Dust and paste crumbs lie on a rail that a ball carriage crosses at up to 2 m/s. This part, one at each end of a carriage, must push them off. Datums: rail foot and mid-plane.

- Rail 12 wide, 8 high, top edges chamfered 0.4. Side grooves of 1.25 radius are centred 6.2 out and 5.7 up. In each groove's bottom is a channel 0.9 high, with its floor 4.15 out. Along the top are sunk bolt holes, 6 across and 25 apart, with edges chamfered 0.2.
- It is carried by a 0.5 mm steel plate, 26.6 wide, from 3.1 to 12.4 up, which clears the rail by at least 0.4. Its top corners are chamfered 1.5, its bottom ones 0.5.
- Two screw heads, 3.8 across, stand 0.8 above the plate, 7 out and 10.2 up. They must stay reachable and not protrude.
- Grease goes in through a 2.2 mm hole, central, 10.5 up.
- Drag counts: the whole carriage may need only 2 N.
- At most 2 mm of length. Light oil, 60 °C.
- 200,000 a year.

Oil and 60 °C suit nitrile rubber. It is compression moulded straight onto the plate, which is first degreased and coated with a bonding agent. This bonds it over its whole back and keeps it from shrinking away from the rail.

The body is 1.1 mm thick, so the screw heads end 0.3 mm below its face. Their holes are 3.4 mm, and the rubber closes round the 3.8 mm rims.

A lip stands 0.4 mm further out and follows the rail's top, sides and grooves. It is moulded 0.12 mm too tight, so the rail bends it outward. It tapers to 0.25 mm at the tip to keep the drag low. Behind the tip the opening widens to 0.5 mm, so only the edge rubs.

Over a bolt hole the lip springs back by at most 0.12 mm, and the hole's 0.2 mm chamfer lifts it out again. It cannot reach dirt that lies in the holes: where much falls, they need plugs, flush with the rail's top.

The channels are too narrow for a lip. A nib 0.7 mm high screens each one without contact. It has 0.1 mm of play above and below, and about 0.2 mm at the channel's floor once the rail has bent the lip outward.

A 2.2 mm hole continues the grease port. A shallow recess round it and two dimples complete the face.

The model, in CadQuery:

```python
"""Wiper. The face that is bonded to the plate is at x = 0."""

from math import cos, pi, radians, sin, sqrt, tan
import cadquery as cq

RAIL_W = 12
RAIL_H = 8
EDGE, MOUTH = 0.4, 0.2  # chamfer of the rail's top edges; rounding of the wiper's front edge
BALL_D = 2.381  # 3/32 inch
BALL_Y, BALL_Z = 6.2, 5.7
ARC_R, CONTACT_ANGLE = 0.525 * BALL_D, 45  # gothic arch
CHANNEL_W, CHANNEL_Y = 0.9, 4.15  # channel in each groove's bottom: its height, and its floor from the mid-plane
HEAD_D = 3.8
SCREW_Y, SCREW_Z = 7, 10.2
CAP_W = 26.6
CAP_TOP = 12.4
CAP_BOTTOM = 3.1
CAP_SHOULDER = 1.5
CAP_FOOT = 0.5
OIL_Z = 10.5
WIPER_T = 1.1
LIP_W, LIP_H = 0.6, 0.4
LIP_GAP = 0.5  # room round the rail behind the lip
LIP_T, LIP_SQUEEZE = 0.25, 0.12  # drawn free: the rail bends the lip outward
NIB_L, NIB_PLAY = 0.9, 0.1
PORT_D, NOTCH_W, NOTCH_H = 2.2, 3.4, 3.4
NOTCH_DEPTH = 0.4  # a thinner floor would not fill
DIMPLE_D, DIMPLE_DEPTH, DIMPLE_Y, DIMPLE_Z = 1.3, 0.3, 11, 9.5
HEAD_SQUEEZE = 0.2  # drawn free: the rubber closes round a head's rim


def both_sides(y, z):
    return [(y, z), (-y, z)]


def end_blank(thickness):
    """The wiper's outside, which follows the plate's."""
    return (
        cq.Workplane("YZ", origin=(0, 0, (CAP_TOP + CAP_BOTTOM) / 2))
        .rect(CAP_W, CAP_TOP - CAP_BOTTOM)
        .extrude(thickness)
        .edges("|X and >Z")
        .chamfer(CAP_SHOULDER)
        .edges("|X and <Z")
        .chamfer(CAP_FOOT)
    )


def lip_outline(x, gap, bottom=0):
    """Follows the rail's top, sides and grooves at this distance."""
    side, top = RAIL_W / 2 + gap, RAIL_H + gap
    edge = EDGE + 2 * gap * tan(pi / 8)
    # Each groove is a gothic arch of two arcs, centred above and below the ball
    angle, r = radians(CONTACT_ANGLE), ARC_R - gap
    arc_y = BALL_Y + (ARC_R - BALL_D / 2) * cos(angle)
    arc_dz = (ARC_R - BALL_D / 2) * sin(angle)
    root_y = arc_y - sqrt(r**2 - arc_dz**2)
    mouth_dz = sqrt(r**2 - (side - arc_y) ** 2) - arc_dz
    mid_y, mid_dz = arc_y - r * cos(pi / 4), r * sin(pi / 4) - arc_dz
    return (
        cq.Workplane("YZ", origin=(x, 0, 0))
        .moveTo(-side, bottom)
        .lineTo(side, bottom)
        .lineTo(side, BALL_Z - mouth_dz)
        .threePointArc((mid_y, BALL_Z - mid_dz), (root_y, BALL_Z))
        .threePointArc((mid_y, BALL_Z + mid_dz), (side, BALL_Z + mouth_dz))
        .lineTo(side, top - edge)
        .lineTo(side - edge, top)
        .lineTo(edge - side, top)
        .lineTo(-side, top - edge)
        .lineTo(-side, BALL_Z + mouth_dz)
        .threePointArc((-mid_y, BALL_Z + mid_dz), (-root_y, BALL_Z))
        .threePointArc((-mid_y, BALL_Z - mid_dz), (-side, BALL_Z - mouth_dz))
        .close()
        .val()
    )


def lip_relief():
    """A wiper's opening: clear of the rail at the back, closing in to the lip's edge."""
    wide = lip_outline(0, LIP_GAP)
    edge = lip_outline(WIPER_T + LIP_H, -LIP_SQUEEZE)
    return cq.Workplane(obj=cq.Solid.makeLoft([wide, edge], True))


wiper = end_blank(WIPER_T).faces(">X").edges().fillet(MOUTH)

# The tapered lip leans outward onto the rail
root = lip_outline(WIPER_T, LIP_W, CAP_BOTTOM + 2 * MOUTH)
tip = lip_outline(WIPER_T + LIP_H, LIP_T - LIP_SQUEEZE, CAP_BOTTOM + 2 * MOUTH)
lip = cq.Workplane(obj=cq.Solid.makeLoft([root, tip], True))
wiper = wiper.union(lip).cut(lip_relief())

# Nibs screen the channels in the rail's grooves without touching them
nibs = (
    cq.Workplane("YZ", origin=(WIPER_T + LIP_H, 0, 0))
    .pushPoints(both_sides(CHANNEL_Y + NIB_PLAY + NIB_L / 2, BALL_Z))
    .rect(NIB_L, CHANNEL_W - 2 * NIB_PLAY)
    .extrude(-LIP_T)
)
notch = cq.Workplane("YZ", origin=(WIPER_T, 0, CAP_TOP)).box(
    NOTCH_W, 2 * NOTCH_H, 2 * NOTCH_DEPTH
)
face = cq.Workplane("YZ", origin=(WIPER_T, 0, 0))
wiper = (
    wiper.union(nibs)
    .cut(notch)
    .copyWorkplane(face)
    .pushPoints([(0, OIL_Z)])
    .hole(PORT_D)
    .pushPoints(both_sides(SCREW_Y, SCREW_Z))
    .cskHole(HEAD_D - 2 * HEAD_SQUEEZE, HEAD_D, 90)
    .pushPoints(both_sides(DIMPLE_Y, DIMPLE_Z))
    .hole(DIMPLE_D, DIMPLE_DEPTH)
)

result = wiper
```
